Four motor cables leave a robot's turret through a rubber grommet, and this part must press the grommet home so that it seals round them against dust and splashes. Measured from the opening's centre, the grommet is 8 mm thick, in a seat 32 × 26 mm and 7 deep; the face round that seat is 36 wide and 44 high with R10 corners, and has M3 threads 17 mm above and below. Two cables of 9 mm lie at ±6 across and 3.5 below, two of 6 mm at ±6 and 5.5 above. One goes into each of 300 robots a year.

It is a small frame: wide enough to hold the rubber by its rim, open enough not to touch the cables.

The cables fill 21 × 16.5 mm. A 26 × 20 mm window clears them by 2.5 mm at the sides and at least 1.5 above and below, and still covers 3 mm of the grommet's edge all round. Drawn flat on the face, the frame squeezes the rubber from 8 to 7 mm, which pushes it in against the cables.

The outline is 35 × 43 mm, half a millimetre inside the face on every side. The two screw holes lie beyond the grommet, so no screw passes through rubber.

Steel sheet of 2 mm is laser-cut and tumbled, which takes the sharp edge off near the cable jackets, and then painted.

The part in CadQuery (millimetres):

```python
"""Slit keeper."""

import cadquery as cq

CLEAR = {3: 3.4, 4: 4.5, 5: 5.5, 6: 6.6, 8: 9, 10: 11, 12: 13.5, 16: 18}
SLIT_W, SLIT_H, SLIT_R = 36, 44, 10  # lets out the J1 and J2 motor cables
KEEPER_T = 2
SLIT_WINDOW = (26, 20, 4)
SLIT_SCREWS = 34


def centred(w, h, r, thickness):
    """A plate with round corners, centred on the origin, that stands on XY."""
    return cq.Workplane("XY").rect(w, h).extrude(thickness).edges("|Z").fillet(r)


result = (
    centred(SLIT_W - 1, SLIT_H - 1, SLIT_R, KEEPER_T)
    .cut(centred(*SLIT_WINDOW, KEEPER_T))
    .faces(">Z")
    .workplane(origin=(0, 0, KEEPER_T))
    .pushPoints([(0, SLIT_SCREWS / 2), (0, -SLIT_SCREWS / 2)])
    .hole(CLEAR[3])
)
```
